- Carries torque from a strain wave gear's cup to the customer's hub, at 38 rpm, both ways.
- Stations are in mm from the mounting face, positive toward the gear.
- Hub: 20 mm bore, -52 to -18; square-ended key 6 x 6 x 25; M6 end screw.
- Seal: 25 mm lip, -16 to -9.
- Two preloaded bearings, 30 mm bore, with a spacer between them, fill 4 to 40. An M30 x 1.5 locknut, 7 wide, closes them from the front.
- Cup: seats at 50; 20 mm bore, 40 mm boss, 4 thick. Six M5 screws on a 30 mm circle, 9 kN each; a 5 mm pin on the same circle, midway between two screws. A 3 mm ring lies behind the cup.
- Housing bore round the shaft behind the bearings: 49 mm.
- Peak 100 N m; 784 N radial at -35, or 784 N axial.
- Grease behind the seal, dry air ahead.
- 400 a year.

Hub, seal, nut and bearings arrive from the front, so the diameters step up from 20 to 25 to 30 mm and end in a 40 mm shoulder.

At 100 N m the key carries 10 kN, or 160 MPa on 2.5 x 25 mm. Behind the keyway, taking 16.5 mm as the sound diameter, torsion is 113 MPa. 42CrMo4 stands that and hardens by induction under the seal lip. The shaft is turned, then ground between centres at both ends so that hub seat and journals agree.

The keyway is open at the tip and 31 mm long, which keeps its round end clear of the square key. A 27.6 mm relief ends the thread 1 mm ahead of the first bearing's face, so the nut can close fully.

A 19.98 mm pilot centres the cup and reaches into the ring behind it. The screws grip 6 x 9,000 x 0.15 x 0.015 = 121 N m. Their threads are 6.2 mm deep, and the drill points stop 1 mm short of the bearing face.

The model, in build123d:

```python
"""Output shaft."""

import math
from build123d import *

SLIP = 0.04  # half of it comes off the pilot, so that the cup goes on by hand
TIGHT = 0.01  # goes on a journal under a bearing ring, k5
KEY_GRIP = 0.03  # comes off the width of a keyway, P9
LEAD_IN = 0.5
PITCH = {2: 0.4, 2.5: 0.45, 3: 0.5, 4: 0.7, 5: 0.8, 6: 1}
DRILL_POINT = 140
PILOT_H = 4
COVER_T = 7.5
COVER_BACK_Y = COVER_T - PILOT_H
OUTPUT_SEAL = (25, 45, 7)
SHAFT_D, TIP_Y, STEP_Y, STEP_R = 20, -52, -18, 0.8  # h6
OUTPUT_KEY = (6, 6, 25)
KEYWAY_L = 31
KEY_DEPTH = {2: 1.2, 3: 1.8, 4: 2.5, 6: 3.5}
END_TAP, END_CENTRE = 12, 8  # depth of the M6 thread, and mouth diameter of the 60 degree centre ahead of it
OUTPUT_BEARING = (30, 55, 13)  # 7006 B
SPACER_L = 10
SHIM_T = 0.5
NUT_THREAD_Y = -5
RELIEF_D, RELIEF_W, BACK_CENTRE = 27.6, 3, 4
BEARING_1_Y = COVER_BACK_Y + SHIM_T
BEARING_2_Y = BEARING_1_Y + OUTPUT_BEARING[2] + SPACER_L
SHOULDER_Y = BEARING_2_Y + OUTPUT_BEARING[2]
RELIEF_Y = BEARING_1_Y - 1
CUP_Y, BOSS_D, BOSS_T, BOSS_BORE = 50, 40, 4, 20
CUP_PCD, CUP_ANGLES, CUP_TAP = 30, range(30, 360, 60), 6.2
CUP_DOWEL_D = 5
CUP_DOWEL_IN = 6.2
CLAMP_T = 3
DOWEL_ROOM = 0.8  # drilled below a dowel in its blind hole
DOWN = (Align.CENTER, Align.CENTER, Align.MAX)


def C(size):
    return "chamfer", size


def R(size):
    return "radius", size


JOURNAL_D = OUTPUT_BEARING[0] + TIGHT
SHAFT_END_Y = CUP_Y + BOSS_T + CLAMP_T - 1
OUTPUT_SECTION = [
    (0, TIP_Y), (SHAFT_D, TIP_Y, C(0.8)), (SHAFT_D, STEP_Y, R(STEP_R)), (OUTPUT_SEAL[0], STEP_Y, C(0.8)), (OUTPUT_SEAL[0], NUT_THREAD_Y), (OUTPUT_BEARING[0], NUT_THREAD_Y, C(1.2)),
    (OUTPUT_BEARING[0], RELIEF_Y + 1), (JOURNAL_D, RELIEF_Y + 2), (JOURNAL_D, SHOULDER_Y), (BOSS_D, SHOULDER_Y, C(LEAD_IN)),
    (BOSS_D, CUP_Y, C(LEAD_IN)), (BOSS_BORE - SLIP / 2, CUP_Y), (BOSS_BORE - SLIP / 2, SHAFT_END_Y, C(LEAD_IN)), (0, SHAFT_END_Y)]


def polar(r, angle):
    return r * math.cos(math.radians(angle)), r * math.sin(math.radians(angle))


def half_section(section):
    """The sketch that a turned piece is revolved from."""
    with BuildSketch() as sketch:
        Polygon(*[(d / 2, z) for d, z, *_ in section], align=None)
        for d, z, *corner in section:
            for kind, size in corner:
                (chamfer if kind == "chamfer" else fillet)(sketch.vertices().sort_by_distance((d / 2, z, 0))[0], size)
    return Plane.XZ * sketch.sketch


def groove(d0, d1, z, width):
    return half_section([(d0, z), (d1, z), (d1, z + width), (d0, z + width)])


def drill_depth(d, depth):
    """How deep the full diameter of the tap drill goes from the face for a blind thread."""
    return depth + 2.5 * PITCH[d]


def point_length(d):
    return d / 2 / math.tan(math.radians(DRILL_POINT / 2))


def tapped_hole(d, depth):
    """A blind thread with its tap drill, down from z = 0."""
    core, low = d - PITCH[d], drill_depth(d, depth)
    with BuildPart() as hole:
        revolve(half_section([(0, 0), (d, 0), (d, -depth), (core, -depth), (core, -low), (0, -low - point_length(core))]), Axis.Z)
    return hole.part


def dowel_hole(d, depth):
    """A blind hole for a dowel, down from z = 0."""
    low = depth + DOWEL_ROOM
    with BuildPart() as hole:
        revolve(half_section([(0, 0), (d, 0), (d, -low), (0, -low - point_length(d))]), Axis.Z)
    return hole.part


def bolt_circle(pcd, angles, z, front=False):
    """Places on a face that looks to the rear, or to the front, with their z out of the face."""
    return [Pos(*polar(pcd / 2, a), z) * Rot(180 * front, 0, 0) for a in angles]


def radial(z, r, angle=0):
    """A place on the side, with its z outward and its x along the axis."""
    return Rot(0, 0, angle) * Pos(r, 0, z) * Rot(0, 90, 0)


def key_seat(shaft_d, key, z):
    return radial(z, shaft_d / 2 - KEY_DEPTH[key[0]])


with BuildPart() as shaft:
    revolve(half_section(OUTPUT_SECTION), Axis.Z)
    revolve(groove(RELIEF_D, BOSS_D, RELIEF_Y, RELIEF_W), Axis.Z, mode=Mode.SUBTRACT)
    with BuildSketch(key_seat(SHAFT_D, OUTPUT_KEY, TIP_Y)):  # open at the tip
        SlotOverall(2 * KEYWAY_L, OUTPUT_KEY[0] - KEY_GRIP)
    extrude(amount=OUTPUT_KEY[1], mode=Mode.SUBTRACT)
    with Locations(*bolt_circle(0, [0], TIP_Y, front=True)):
        add(tapped_hole(6, END_TAP), mode=Mode.SUBTRACT)
        CounterSinkHole(6 / 2, END_CENTRE / 2, 1, 60)
    with Locations((0, 0, SHAFT_END_Y)):
        Cone(0, BACK_CENTRE / 2, BACK_CENTRE / 2 / math.tan(math.radians(30)), align=DOWN, mode=Mode.SUBTRACT)
    with Locations(*bolt_circle(CUP_PCD, CUP_ANGLES, CUP_Y)):
        add(tapped_hole(5, CUP_TAP), mode=Mode.SUBTRACT)
    with Locations((CUP_PCD / 2, 0, CUP_Y)):
        add(dowel_hole(CUP_DOWEL_D, CUP_DOWEL_IN), mode=Mode.SUBTRACT)

result = shaft.part
```
